A reversible pump in a pool cleaner has two opposite outlet ducts, each 58 mm wide, and this part must close whichever one is idle, moved only by the water's swirl. It works in a drum of 55 mm radius between a base at z 118 and a roof at z 150.3 (heights over the pool floor), and turns 177° between the two flanks of one rib on the drum's wall. A fixed 4 mm stainless pin on the axis hangs from the roof down to z 141.3. Below that, the impeller is 46 mm across and its shaft ends at z 139.9; four screw heads on the base, 47 mm from the axis, reach z 120.4. Expect about 3 kPa on the closed side and only some 10 mN m from the swirl. The water carries fine sand, and 60,000 pieces a year are needed.

With so little torque, friction decides. I choose acetal, which runs on a stainless pin in water without grease, and mould it in one piece.

The body is half a drum with a 2.4 mm wall, 0.7 mm clear of the housing at its top edge, so it covers one duct and leaves the other open. Inside each straight edge a paddle starts at 48 mm radius to catch the swirl. The paddles end at z 121.7, 1.3 mm above the screw heads.

Pressure acts on the wall well below the roof and tries to tilt the part on its pin. The hub therefore hangs down to the pin's end, 8.8 mm long in all, to shorten that lever. Its bore is 4.05 mm wide and straight throughout, so that 0.05 mm of play lets the rim, 54 mm out, rise only 0.3 mm. With 0.15 mm of play and flared ends it would rise 1.2 mm, and rubbing on the housing's roof and base would take some 15 mN m, more than the swirl gives. Acetal slides off a polished core without draft, and that core is ground to size after the first shots.

Windows between 9 mm spokes even out the pressure above and below the roof. Plain spokes would bend under the load on the wall and lift the rim by another 0.5 mm or more. A rib under each of the two whole spokes, 2 mm thick and 5 mm deep, makes them 12 times as stiff, which leaves under 0.2 mm; the ribs end 2 mm above the impeller's shaft. The roof lies 0.8 mm below the top of the hub's disc, so even with the disc against the housing the rim stays 0.3 mm clear. The price is a leak over the rim into the idle duct, some 0.3 m³/h by estimate. Friction on the pin may still reach 8 mN m by estimate. The swing still needs testing with sand.

The part in CadQuery (millimetres):

```python
"""Diverter. Half a drum toward -y. The paddle inside each edge takes the push of the swirl, and passes over the screw heads on the base. The hub hangs low, so that the pressure on the wall has little leverage."""

import math
import cadquery as cq

RIB_DRAFT = 0.6
SIDES = (1, -1)
MOUTH_X = 68
VOLUTE_Z = 118
ROOF_Z = 150.3
DRUM_R = 55
DIVERTER_GAP = 0.7
DIVERTER_T = 2.4
PADDLE_R = 48
DIVERTER_SPOKE = 9
SPOKE_RIB = (2, 5)  # under each whole spoke: thickness and depth
DIVERTER_Z, PIVOT, PIVOT_LENGTH, PIVOT_PLAY, PIVOT_GRIP = 146.9, 4, 14, 0.05, 5  # underside of its roof; the pin that it turns on
PIVOT_Z, DIVERTER_CAP = ROOF_Z + PIVOT_GRIP - PIVOT_LENGTH, 14  # foot of the pin and of the hub; the disc that the hub hangs from


def drafted(x0, x1, y0, y1, start, end, draft=RIB_DRAFT):
    """A rectangle drawn from start to end along z, narrowing as it goes."""
    loss = abs(end - start) * math.tan(math.radians(draft))
    width, depth = abs(x1 - x0), abs(y1 - y0)
    return (
        cq.Workplane("XY", origin=((x0 + x1) / 2, (y0 + y1) / 2, start))
        .rect(width, depth)
        .workplane(offset=end - start)
        .rect(width - 2 * loss, depth - 2 * loss)
        .loft(ruled=True)
    )


def post(d, start, end, draft=RIB_DRAFT):
    """A round boss along z, d across at its end and wider toward its start."""
    height = abs(end - start)
    foot_r = d / 2 + height * math.tan(math.radians(draft))
    return cq.Workplane(obj=cq.Solid.makeCone(foot_r, d / 2, height, cq.Vector(0, 0, start), cq.Vector(0, 0, end - start)))


def diverter_half():
    """The side of the axis that the diverter fills; its face leans like the stops'."""
    return drafted(-MOUTH_X, MOUTH_X, -MOUTH_X, 0, ROOF_Z, VOLUTE_Z, -RIB_DRAFT)


r, foot, top, hub_top = DRUM_R - DIVERTER_GAP, VOLUTE_Z + 0.2, DIVERTER_Z + DIVERTER_T, ROOF_Z - 0.2

room = post(2 * (r - DIVERTER_T), foot, DIVERTER_Z)
for s in SIDES:
    room = room.cut(drafted(s * PADDLE_R, s * DRUM_R, -2.8, 5, DIVERTER_Z, foot + 3.5))
# ribs from hub to wall keep the spokes from bending
rib = drafted(3, DRUM_R, -SPOKE_RIB[0] / 2, SPOKE_RIB[0] / 2, DIVERTER_Z, DIVERTER_Z - SPOKE_RIB[1])
for a in (240, 300):
    room = room.cut(rib.rotate((0, 0, 0), (0, 0, 1), a))

# they even the pressure on its roof
windows = (
    cq.Sketch()
    .circle(r - 2 * DIVERTER_T)
    .circle(DIVERTER_CAP, mode="s")
    .rect(2 * DRUM_R, DIVERTER_SPOKE, angle=0, mode="s")
    .rect(2 * DRUM_R, DIVERTER_SPOKE, angle=120, mode="s")
    .rect(2 * DRUM_R, DIVERTER_SPOKE, angle=240, mode="s")
    .vertices()
    .fillet(2)
)

# without draft, so that the part hardly tilts
bore = cq.Workplane("XY", origin=(0, 0, PIVOT_Z)).circle((PIVOT + PIVOT_PLAY) / 2).extrude(hub_top - PIVOT_Z)

diverter = (
    post(2 * r, foot, top)
    .cut(room)
    .intersect(diverter_half())
    .union(post(DIVERTER_CAP, DIVERTER_Z, hub_top))
    .union(post(PIVOT + 4.4, DIVERTER_Z, PIVOT_Z))
    .cut(bore)
    .cut(cq.Workplane("XY", origin=(0, 0, DIVERTER_Z)).placeSketch(windows).extrude(DIVERTER_T))
)

result = diverter
```
